This part takes a servo motor's torque into a right-angle gearbox with a 2:1 reduction. Distances run from the crossing point of the gear axes towards the motor.
- Gear: 28 teeth, module 2.5, right-hand spiral of 30 degrees, 12 mm face. Its shaft reaches 21 mm from its own axis.
- Two taper bearings, 30 mm bore: at 40 to 57 and 66 to 83 mm, held by a spacer of about 3 mm and a 1.5 mm DIN 471 circlip.
- Lip seal for a 28 mm track: at 101 to 108 mm.
- Motor shaft: plain, 19 mm across, its end at 87 mm.
- Clamp collar: 23 mm bore, 11 mm wide, squeezing with about 8 kN. Its screw must lie at 130.5 mm, under an access hole. A 2 mm pin in it must stop it turning on this part.
- Torque 4 N m at 3,000 rpm. No oil may reach the motor.
- Yearly quantity: 300.

Half of 28 gives 14 teeth. Their roots shrink to about 22 mm at the inner end, too small to bore for a 30 mm shaft, so pinion and shaft are one piece. It is turned from 20MnCr5, its left-hand teeth are cut on five axes, and it is case hardened, ground and lapped with its gear.

The motor end is a 19 mm socket, which saves a coupling and its length. Its floor at 84 mm is closed, so oil cannot pass through to the motor, and the motor's shaft stops 3 mm short of it.

Two slits, 2.2 mm wide, let the 2 mm wall close on the shaft. At a friction of 0.12 the clamp holds about 8 kN x 0.12 x 19 mm = 18 N m, against 4 N m. The slits begin at 115 mm, beyond the seal, and one takes the collar's pin.

A step from 25.3 to 23 mm at 125 mm stops the collar with its screw under the access hole.

The part in FreeCAD (millimetres):

```python
"""Input pinion."""

import math
import FreeCAD as App
import Part
from FreeCAD import Vector

FIT, TIGHT = 0.03, 0.01  # play of the socket in the clamp collar; oversize of the k6 bearing seat
SPACER = 3
LIP_ANGLE, LIP_START = 20, {17: 15.8, 28: 25.3, 52: 48.3}  # the cone that leads a lip seal onto its track, and its small end for each track
TAPER = (30, 55, 17, 13, 48)  # 32006: bore, outside, width, the cup's width and its shoulder
BOX_PAIR = (2.5, 14, 28, 12)
PRESSURE, SPIRAL, ADDENDUM, DEDENDUM, SHIFT, BACKLASH, CROWN = 20, 30, 0.85, 1.1, 0.3, 0.12, 0.02
IN_BEARING, IN_FRONT, IN_REAR, IN_CLIP, IN_TRACK = TAPER, 40, 66, (28.6, 1.5, 5, 3.5), 91  # two 32006, back to back
IN_SEAL = (28, 40, 7)
SOCKET_D = 23
SOCKET_FROM = 115
SOCKET_END = 136
SOCKET_FLOOR = 84
SOCKET_SLIT = 2.2
CLAMP_T = 11
MOTOR_SHAFT = 19

ORIGIN, AXIS = Vector(0, 0, 0), Vector(0, 0, 1)


def chamfered(section):
    """A half section of (diameter, z) corners; a third figure is the chamfer at that corner."""
    points = []
    for before, (d, z, *size), after in zip(section[-1:] + section, section, section[1:] + section):
        for other in (before, after) if size else ():
            way = Vector((other[0] - d) / 2, other[1] - z, 0).normalize() * size[0]
            points.append((d + 2 * way.x, z + way.y))
        points += [] if size else [(d, z)]
    return points


def turned(section):
    points = [Vector(d / 2, 0, z) for d, z in chamfered(section)]
    return Part.Face(Part.makePolygon(points + points[:1])).revolve(ORIGIN, AXIS, 360)


def groove(d, other_d, start, width):
    return turned([(d, start), (other_d, start), (other_d, start + width), (d, start + width)])


def lip_cone(track, z, way):
    """The two corners of a seal's lead-in: its small end at z, and the track's edge that way from it."""
    start = LIP_START[track]
    return [(start, z), (track, z + way * (track - start) / 2 / math.tan(math.radians(LIP_ANGLE)))]


def clip_groove(bearing, rear, clip):
    """Start, width and floor of the groove behind the rear bearing's spacer; the circlip lies on its rear flank."""
    return rear + bearing[2] + SPACER - 0.1, clip[1] + 0.1, clip[0]


class Bevel:
    """One wheel of a spiral bevel pair: apex at the origin, axis Z. The pinion is left-handed with a gap on +X, the gear has a tooth there."""

    def __init__(self, pair, pinion):
        self.module, small, large, width = pair
        self.teeth, self.sign = (small, 1) if pinion else (large, -1)
        self.cone = math.atan2(self.teeth, small + large - self.teeth)
        self.heel = self.module * math.hypot(small, large) / 2
        self.toe, self.crown = self.heel - width, CROWN * pinion
        self.tip, self.root = self.module * (ADDENDUM + self.sign * SHIFT), self.module * (self.sign * SHIFT - DEDENDUM)

    def at(self, distance, height):
        """Diameter and z at a cone distance, and at a height over the pitch cone that is measured at the heel."""
        h = height * distance / self.heel
        return 2 * (distance * math.sin(self.cone) + h * math.cos(self.cone)), distance * math.cos(self.cone) - h * math.sin(self.cone)

    def half_gap(self, height):
        """Half the angle of a gap between spherical involutes."""
        pressure = math.atan(math.tan(math.radians(PRESSURE)) / math.cos(math.radians(SPIRAL)))
        base = math.asin(math.sin(self.cone) * math.cos(pressure))
        involute = lambda a: math.acos(math.cos(a) / math.cos(base)) / math.sin(base) - math.acos(math.tan(base) / math.tan(a))
        at_pitch = (math.pi / 2 - 2 * self.sign * SHIFT * math.tan(pressure) + BACKLASH / 2 / self.module) / self.teeth
        return at_pitch + involute(max(base, self.cone + math.atan(height / self.heel))) - involute(self.cone)

    def twist(self, distance):
        """How far the spiral has turned a gap at that distance from the apex."""
        return -self.sign * math.tan(math.radians(SPIRAL)) * math.log(distance / self.heel) / math.sin(self.cone)

    def gap_section(self, distance):
        normal = Vector(math.sin(self.cone), 0, math.cos(self.cone))
        origin = normal * distance
        eased = self.crown * ((2 * distance - self.toe - self.heel) / (self.heel - self.toe)) ** 2 / origin.x  # the flanks fall away toward toe and heel

        def point(height, side):
            (d, z), spot = self.at(distance, height), origin
            for _ in range(3):  # tips and roots lie further from the apex than the pitch cone, and so further along the spiral
                turn = side * (self.half_gap(height) + eased) + self.twist(spot.Length) - self.twist(distance)
                ray = Vector(d / 2 * math.cos(turn), d / 2 * math.sin(turn), z)
                spot = ray * (distance / ray.dot(normal))
            return spot

        def spline(points):
            curve = Part.BSplineCurve()
            curve.interpolate(points)
            return curve.toShape()

        low, high = self.root + 0.22 * self.module, self.tip + 0.1 * self.module
        left, right = ([point(low + (high - low) * k / 4, side) for k in range(5)] for side in (-1, 1))
        edges = [
            spline(left),
            Part.Arc(left[-1], point(high + 0.3, 0), right[-1]).toShape(),
            spline(right[::-1]),
            Part.Arc(right[0], point(self.root, 0), left[0]).toShape(),
        ]
        return Part.Wire(edges).rotated(ORIGIN, AXIS, math.degrees(self.twist(distance)) + (180 / self.teeth if self.sign < 0 else 0))

    def gaps(self):
        start, end = self.toe - 2.5, self.heel * 1.15
        gap = Part.makeLoft([self.gap_section(start + (end - start) * k / 4) for k in range(5)], True, False, False, 8)
        return [gap.rotated(ORIGIN, AXIS, 360 * k / self.teeth) for k in range(self.teeth)]

    def head(self, back):
        """The half section of a pinion's head, from the axis to its shoulder."""
        pitch = self.at(self.heel, 0)
        return [(0, self.at(self.toe, self.tip)[1]), self.at(self.toe, self.tip), self.at(self.heel, self.tip), pitch, (pitch[0], back)]


BOX_PINION = Bevel(BOX_PAIR, True)


def shaft_groove(start, width, floor):
    return groove(floor, floor + 4, start, width)


IN_CONE = lip_cone(IN_SEAL[0], SOCKET_FROM, -1)[::-1]
CLAMP_SHOULDER = (LIP_START[IN_SEAL[0]], SOCKET_END - CLAMP_T)  # it keeps the clamp screw under the access hole
INPUT_PINION = BOX_PINION.head(IN_FRONT) + [
    (IN_BEARING[0] + TIGHT, IN_FRONT), (IN_BEARING[0] + TIGHT, IN_TRACK, 0.5), (IN_SEAL[0], IN_TRACK), *IN_CONE, CLAMP_SHOULDER,
    (SOCKET_D - FIT, CLAMP_SHOULDER[1]), (SOCKET_D - FIT, SOCKET_END, 0.3), (MOTOR_SHAFT, SOCKET_END, 0.5), (MOTOR_SHAFT, SOCKET_FLOOR), (0, SOCKET_FLOOR)]
IN_GROOVE, SOCKET_RELIEF = clip_groove(IN_BEARING, IN_REAR, IN_CLIP), (SOCKET_FLOOR, 3, MOTOR_SHAFT + 0.5)


def socket_slit():
    """The slit across the socket, with a round end at SOCKET_FROM."""
    r, x, top = SOCKET_SLIT / 2, -SOCKET_D, SOCKET_END + 1
    left, right = Vector(x, -r, SOCKET_FROM + r), Vector(x, r, SOCKET_FROM + r)
    sides = Part.makePolygon([right, Vector(x, r, top), Vector(x, -r, top), left])
    end = Part.Arc(left, Vector(x, 0, SOCKET_FROM), right).toShape()
    return Part.Face(Part.Wire(sides.Edges + [end])).extrude(Vector(2 * SOCKET_D, 0, 0))


def make_input_pinion():
    pinion = turned(INPUT_PINION)
    pinion = pinion.cut([shaft_groove(*IN_GROOVE), groove(0, SOCKET_RELIEF[2], *SOCKET_RELIEF[:2])])
    pinion = pinion.cut(socket_slit())
    pinion = pinion.cut(BOX_PINION.gaps())
    # removeSplitter leaves cones alone, and the blank's seam runs across a tooth's tip
    unify = Part.ShapeUpgrade.UnifySameDomain(pinion)
    unify.build()
    return unify.shape()


result = make_input_pinion()
Part.show(result)
```
